A robot arm stands on this sloping plate at the top of a welded steel cabinet frame, and presses on it with a tilting moment of up to 250 N m and a twist of 204 N m. From the arm's centre, the arm's foot is 160 mm across, with a 70 mm pilot 3 mm long, four M8 screws on a 140 mm circle at 45° and a 6 mm dowel 70 mm to the side; below, four 40 mm square tubes cut at 45° meet the plate 75 mm to each side, two centred 109 mm downhill and two 27 mm uphill. A plastic cover is held by two M4 screws from below, 35 mm to each side and 98 mm downhill, and loose cover halves cling by magnets in 16 mm posts at (±35, 90), (±85, ±35) and (±60, −72) mm, uphill positive; 200 plates are needed a year.

Steel answers two needs at once: the plate must weld to the tubes, and the magnets must hold on it. I use 12 mm S235, laser cut to 190 × 245 mm, which takes in all four tube ends and every magnet post.

The thickness comes from the M8 threads. The screws reach 8 mm into the plate, one diameter, while the 250 N m moment pulls the worst of them with only about 1.1 kN.

Welding four tubes to one side pulls the plate out of flat, so nothing that locates the arm is finished before it. Afterwards a seat 162 mm wide is milled 0.5 mm deep, the 70 mm pilot is bored through, and the M8 and dowel holes are made in a jig. The two 4.5 mm cover holes go right through, for screws from below.

The part in FreeCAD (millimetres):

```python
"""Arm plate."""

import math
import FreeCAD as App
import Part
from FreeCAD import Vector

BREAK = 0.5
CLEAR = {3: 3.4, 4: 4.5, 5: 5.5, 6: 6.6, 8: 9}
DOWEL = 6
FOOT_D = 160
FOOT_PCD = 140
FOOT_PILOT = (70, 3)
FOOT_SEAT = 0.5
COVER_BOSS = (35, -98)
TUBE = 40
POST_X = 75
PLATE_T, PLATE_V = 12, (-140, 105)


def polar(r, angle):
    return r * math.cos(math.radians(angle)), r * math.sin(math.radians(angle))


def circle(pcd, count, start=0):
    return [polar(pcd / 2, start + 360 * k / count) for k in range(count)]


def drill(shape, d, depth, places, z=0):
    """Holes that go down from z at these places."""
    for x, y in places:
        shape = shape.cut(Part.makeCylinder(d / 2, depth, Vector(x, y, z - depth)))
    return shape


def rounded(w, h, t, r, at):
    """A plate with rounded corners, from its low corner."""
    box = Part.makeBox(w, h, t, at)
    upright = [e for e in box.Edges if e.BoundBox.ZLength > t / 2]
    return box.makeFillet(r, upright)


FOOT_HOLES, FOOT_DOWEL = circle(FOOT_PCD, 4, 45), (FOOT_PCD / 2, 0)
COVER_SCREWS = [(i * COVER_BOSS[0], COVER_BOSS[1]) for i in (-1, 1)]

width = 2 * POST_X + TUBE
part = rounded(width, PLATE_V[1] - PLATE_V[0], PLATE_T, 3, Vector(-width / 2, PLATE_V[0], -PLATE_T))
part = drill(part, FOOT_D + 2, FOOT_SEAT, [(0, 0)])

# pilot bore with a lead-in
pilot_r = FOOT_PILOT[0] / 2
part = drill(part, FOOT_PILOT[0], PLATE_T, [(0, 0)])
part = part.cut(Part.makeCone(pilot_r, pilot_r + BREAK, BREAK, Vector(0, 0, -FOOT_SEAT - BREAK)))

part = drill(part, 8, PLATE_T, FOOT_HOLES)
part = drill(part, DOWEL, PLATE_T, [FOOT_DOWEL])
part = drill(part, CLEAR[4], PLATE_T, COVER_SCREWS)

result = part.removeSplitter()
Part.show(result)
```
